In a permanent-magnet holding brake, two steel poles must stay concentric without touching. The inner pole is a 37.04 mm post rising from a base, with a 0.5 mm fillet at its root. The outer pole is a cup whose 3 mm floor has a 39.00 mm bore, with a lead-in 0.3 mm wide and 0.5 mm high at its underside. It lies above the base on a ring magnet 2 mm thick, bored 39.2 mm.

I need a part for the gap between post and cup. It centres both the cup and the magnet, and passes the cup's braking torque of about 3 Nm to the post. No magnetic flux may short across it. A coil bobbin sits on the cup's floor, 5 mm above the base, so nothing may stand higher. The brake runs at up to 120 °C. One per brake, 20,000 a year.

A steel part here would short the magnet, and plastic could creep under a press fit at 120 °C. Free-cutting brass C360 avoids both and turns quickly.

The ring is bored 37.00 mm and turned 39.04 mm outside. The post thus gets 0.04 mm of interference. The ring goes onto it first and is stretched to about 39.075 mm outside, so the cup gets about 0.075 mm. These fits centre the poles and carry the torque by friction. Both diameters are cut in one set-up before parting off from tube, because any runout between them would go straight into the poles.

Once on the post, the outside also centres the magnet's 39.2 mm bore, with about 0.06 mm a side.

The length is 4.8 mm. It spans the magnet and nearly all of the cup's floor, and stays 0.2 mm below the bobbin. A 0.5 mm chamfer at the start of the bore leads the ring onto the post and clears the fillet at its root.

The part in CadQuery (millimetres):

```python
"""Centring ring."""

import cadquery as cq

LEAD_IN = 0.5
INNER_POLE = (27, 37)
SHUNT_GAP = 1
CENTRING_L, CENTRING_GRIP = 4.8, 0.04  # a brass ring fills the shunt gap, centres magnet and outer pole, and carries the pole's torque

CENTRING_D = INNER_POLE[1] + 2 * SHUNT_GAP


def centring_bore():
    bore = INNER_POLE[1] / 2
    return [(bore + LEAD_IN, 0), (bore, LEAD_IN), (bore, CENTRING_L)]


outside = (CENTRING_D + CENTRING_GRIP) / 2
centring = (
    cq.Workplane("XZ")
    .polyline([*centring_bore(), (outside, CENTRING_L), (outside, 0)])
    .close()
    .revolve(360, (0, 0, 0), (0, 1, 0))
)

result = centring
```
